This door closes the front of a robot's control cabinet, 460 mm wide and 340 mm high, against splashes. With x from the middle and z from the cabinet's floor, a foam strip 8 mm wide and 6 mm thick runs round the front, its centre line 3.75 mm inside the edges. Hinge pins stand at x = 218, z = 60 and 280 mm, 16 mm in front of the cabinet, and must be hidden; their eye leaves reach 12.5 mm further forward, to where they are welded. A quarter-turn lock, 22 mm round with 20 mm flats, goes at x = -192, z = 165 mm. Two M6 pegs at x = ±101, z = 233 mm carry a teaching unit of 1.8 kg outside. An earth wire is fixed inside. Yearly: 3,000.

Hidden hinge pins 16 mm in front of the cabinet need a door with depth, so it is a shallow pan: 1.5 mm DC01, laser cut, with all four edges bent back 26 mm. The flanges also stiffen the face that carries the teaching unit.

The leaf is 454 x 334 mm, which puts the middle of each flange 3.75 mm inside the cabinet's outline, right on the foam's centre line. Closed, the flanges stop 4 mm from the cabinet and squeeze the 6 mm foam by a third. The inner face then lies 28.5 mm out, just where the hinge leaves end.

One pair of flanges laps the ends of the other, and welds close the corners. Small reliefs there let the bends form.

The lock's hole is 22.3 mm with flats 20.3 mm apart, so the lock can't turn in it. Two 6.6 mm holes take the pegs. Powder coating comes last, after the welding of hinges and earth stud. The stud is masked for it, so that the earth wire's lug meets bare metal.

CAD program (build123d, mm):

```python
"""Cabinet door. A shallow pan with its face on z = 0. The origin is the middle of that face; seen from the front, x points right, y down and z toward the cabinet. The welds that close its corners aren't drawn"""

from types import SimpleNamespace as Sizes
from build123d import *

CLEAR = {3: 3.4, 4: 4.5, 5: 5.5, 6: 6.6, 8: 9, 10: 11, 12: 13.5}
DOWN = (Align.CENTER, Align.CENTER, Align.MAX)
CUT = Mode.SUBTRACT
CABINET = Sizes(w=460, h=340, deep=190, t=1.5, lip=20, side_lip=28, gap=4, seal=(8, 6), door=26, inset=3, x=-10, y=-50, feet=70, vent=(140, 160), vent_at=(-95, 235), handle=(126, 52), handle_y=-98,
                peg_x=101, peg_z=233, lock=(-192, 165), hinge=(218, -206), hinge_z=(60, 280), socket=(203, -58), inlet=(-112, -75),
                pendant=(78, 112), ports=[(115, 312), (145, 312), (175, 312)],  # sockets in the back: pendant; interface box, the user's network, safeguard
                supply=(-133, 215), fuse=(110, 70), studs=[(-55, 30), (-195, 30), (190, 125), (-115, 30), (160, 30)], outer_studs=[(-48, 320), (-100, 40)], door_stud=(90, 170))  # x and z
CABINET.leaf = (CABINET.w - 2 * CABINET.inset, CABINET.h - 2 * CABINET.inset)
LOCK = Sizes(d=22, flats=20, play=0.3)


def outline(points, plane=Plane.XZ):
    """A closed sketch. A third number chamfers that corner; a negative one rounds it."""
    with BuildSketch(plane) as sketch:
        Polygon(*[p[:2] for p in points], align=None)
        for x, y, size in (p for p in points if len(p) == 3):
            corner = sketch.vertices().sort_by_distance((x, y, 0))[0]
            if size > 0:
                chamfer(corner, size)
            else:
                fillet(corner, -size)
    return sketch.sketch


def holes(places, d, depth):
    """Holes that go down from each place."""
    with Locations(*places):
        Cylinder(d / 2, depth, align=DOWN, mode=CUT)


def bent(path, t, plane):
    """Section of a sheet that follows a middle line; each bend has one thickness of inner radius."""
    points, sides = [Vector(p) for p in path], ([], [])
    runs = [(b - a).normalized() for a, b in zip(points, points[1:])]
    for p, a, b in zip(points, [runs[0], *runs], [*runs, runs[-1]]):
        left, turn = Vector(0, 0, 1).cross(a + b) * (t / 2 / (1 + a.dot(b))), a.cross(b).Z
        for side, way in zip(sides, (1, -1)):
            side.append((*tuple(p + left * way)[:2], *([-t if turn * way > 0 else -2 * t] if abs(turn) > 1e-6 else [])))
    return outline(sides[1] + sides[0][::-1], plane)


HALF_T = CABINET.t / 2
DOOR_RELIEF = 2 * CABINET.t + 0.5
DOOR_FLANGES = (CABINET.leaf[1] - 2 * CABINET.t - 0.6, CABINET.leaf[0])  # the second pair laps the ends of the first

c = CABINET
with BuildPart() as door:
    for plane, length, width, flange in zip((Plane.XZ, Plane.YZ), c.leaf, c.leaf[::-1], DOOR_FLANGES):
        end = length / 2 - HALF_T
        extrude(bent([(-end, c.door), (-end, HALF_T), (end, HALF_T), (end, c.door)], c.t, plane), width / 2 - DOOR_RELIEF, both=True)
        with BuildSketch(plane):
            with Locations((-end, c.door), (end, c.door)):
                Rectangle(c.t, c.door - DOOR_RELIEF, align=(Align.CENTER, Align.MAX))
        extrude(amount=flange / 2, both=True)
    holes([(x, c.h / 2 - c.peg_z, c.t) for x in (-c.peg_x, c.peg_x)], CLEAR[6], c.t)
    with BuildSketch(Pos(c.lock[0], c.h / 2 - c.lock[1])):  # flats keep the lock from turning
        Circle((LOCK.d + LOCK.play) / 2)
        Rectangle(2 * LOCK.d, LOCK.flats + LOCK.play, mode=Mode.INTERSECT)
    extrude(amount=c.t, mode=CUT)

result = door.part
```
